An ice maker's electrical box hangs from its upper edge, and two of these, one under each lower corner, keep it from swinging when a plug is pushed in. Each runs from the steel base, which has a 3.9 mm hole, to the flat outer end of a plastic lug with a 2.7 mm pilot hole; the lug's hole is 112 mm above the base's top face, and its end face stands 7.5 mm further out than the base's hole. The box's wall begins 119.8 mm above the base and the cabinet's side is at least 12.3 mm outside the lug's face. A push on a plug can press 70 N down one strut, and 200,000 are needed a year.

The load runs along the strut, so a flat strip with a folded foot is enough. It is pressed from 1 mm galvanised steel with a single bend.

The strip is 16 mm wide. Over the 112 mm between its fixings, and taken as hinged at both ends, it buckles at π² × 210,000 × 1.33 / 112² = 220 N, three times the load. It bears flat on the lug's end face, so its outer face is only 1 mm further out, far from the cabinet's side.

It ends 119 mm above the base, just below the box's wall. The upper hole is 3.9 mm, as the lug takes the thread.

The foot turns inward, 15 mm long from the lug's plane, to reach the base's hole. Its screw comes from below, so the foot holds the thread: a 2.7 mm pilot hole with a 1.1 mm collar, which doubles the grip of the thin sheet.

CAD program (CadQuery, mm):

```python
"""Box strut. z is the height over the counter, with the base's top face at FLOOR; x runs outward from the cabinet's middle."""

import cadquery as cq

BASE_Z = 17.5
SHEET = 1
FLOOR = BASE_Z + SHEET
COLLAR = 1.1
PILOT = 2.7
CLEAR = 3.9
BOSS = 7
MAIN_AT = (64, 187)
MAIN = (130, 90)
BOX_TOP = MAIN_AT[1] + MAIN[1] / 2 + 4
STRUT_X, STRUT_W, STRUT_LIP, STRUT_DROP = 130, 16, 15, 7.5  # a strut under each lower corner of the box, out from the line of its top screws, keeps it from swinging
STRUT_Z = 2 * MAIN_AT[1] - BOX_TOP - STRUT_DROP


def collar(at):
    """Sheet drawn up round a pilot hole, which doubles the thread that a tapping screw finds."""
    return cq.Workplane("XY", origin=at).circle((PILOT + SHEET) / 2).extrude(COLLAR)


def strip(start, corner, end, thickness, radius):
    """The section of bent sheet, from the outer corner of its bend, its two ends and its inside radius."""
    outer = radius + thickness
    return (
        cq.Workplane("XZ")
        .moveTo(start, corner[1])
        .lineTo(corner[0] - outer, corner[1])
        .tangentArcPoint((outer, outer))
        .lineTo(corner[0], end)
        .lineTo(corner[0] - thickness, end)
        .lineTo(corner[0] - thickness, corner[1] + outer)
        .tangentArcPoint((-radius, -radius))
        .lineTo(start, corner[1] + thickness)
        .close()
    )


foot = STRUT_X - STRUT_LIP / 2
pilot = cq.Workplane("XY", origin=(foot, 0, FLOOR)).circle(PILOT / 2).extrude(3)
clear = cq.Workplane("YZ", origin=(STRUT_X, 0, STRUT_Z)).circle(CLEAR / 2).extrude(SHEET)

result = (
    strip(STRUT_X - STRUT_LIP, (STRUT_X + SHEET, FLOOR), STRUT_Z + BOSS, SHEET, SHEET)
    .extrude(STRUT_W / 2, both=True)
    .union(collar((foot, 0, FLOOR + SHEET)))
    .cut(pilot)
    .cut(clear)
)
```
